The sloping face of a desk microphone's base needs a trim panel round the talk button's square frame, to take finger wear indoors and hide the raw edge of the opening beneath; 20,000 are needed a year. Measured in the face from the frame's centre, with y up the slope, the frame is 20.3 mm square at its foot, and the opening has a notch 3.6 mm wide that shows down to y = -11. The face, its edges rounded 0.7 mm, is 62.6 mm wide at its top edge, y = 28.5, and widens to corners at (±33.1, -15.3), rounded 7 mm, from where its front edge bows down to y = -22; the panel lies in a recess 0.6 mm deep, which will be cut to its outline.

Nothing loads this piece except fingers, so a film is enough: dark polycarbonate, 0.5 mm thick, adhesive-backed and cut on a steel-rule die. In the 0.6 mm recess its top lies 0.1 mm below the face, so a finger doesn't catch the edge.

The outline follows the face with a narrow border. It is 59.6 mm wide at the top and 62.6 mm at the front corners before rounding, and runs from y = 25.5 to a bowed front edge at -19.5. The front corners have a 5.5 mm radius, in keeping with the face's 7 mm.

The square hole is 20.7 mm, which leaves 0.2 mm round the frame. Its lower edge is at y = -10.35, so the panel covers the last 0.65 mm of the notch.

The model, in CadQuery:

```python
"""Panel."""

import cadquery as cq

LABEL_T = 0.5
LABEL_GAP = 0.2
PANEL_PLAN = dict(rear=(29.8, 25.5), front_corner=(31.3, -13.5), front=-19.5, r=5.5)
BEZEL = 20

(x0, y0), (x1, y1) = PANEL_PLAN["rear"], PANEL_PLAN["front_corner"]
opening = BEZEL + 0.3 + 2 * LABEL_GAP

panel = (
    cq.Workplane("XY")
    .moveTo(-x1, y1)
    .lineTo(-x0, y0)
    .lineTo(x0, y0)
    .lineTo(x1, y1)
    .threePointArc((0, PANEL_PLAN["front"]), (-x1, y1))
    .close()
    .extrude(LABEL_T)
)
panel = panel.edges("|Z").edges("<Y").fillet(PANEL_PLAN["r"])
panel = panel.edges("|Z").edges(">Y").fillet(0.6)

window = cq.Workplane("XY").rect(opening, opening).extrude(LABEL_T).edges("|Z").fillet(1)

result = panel.cut(window)
```
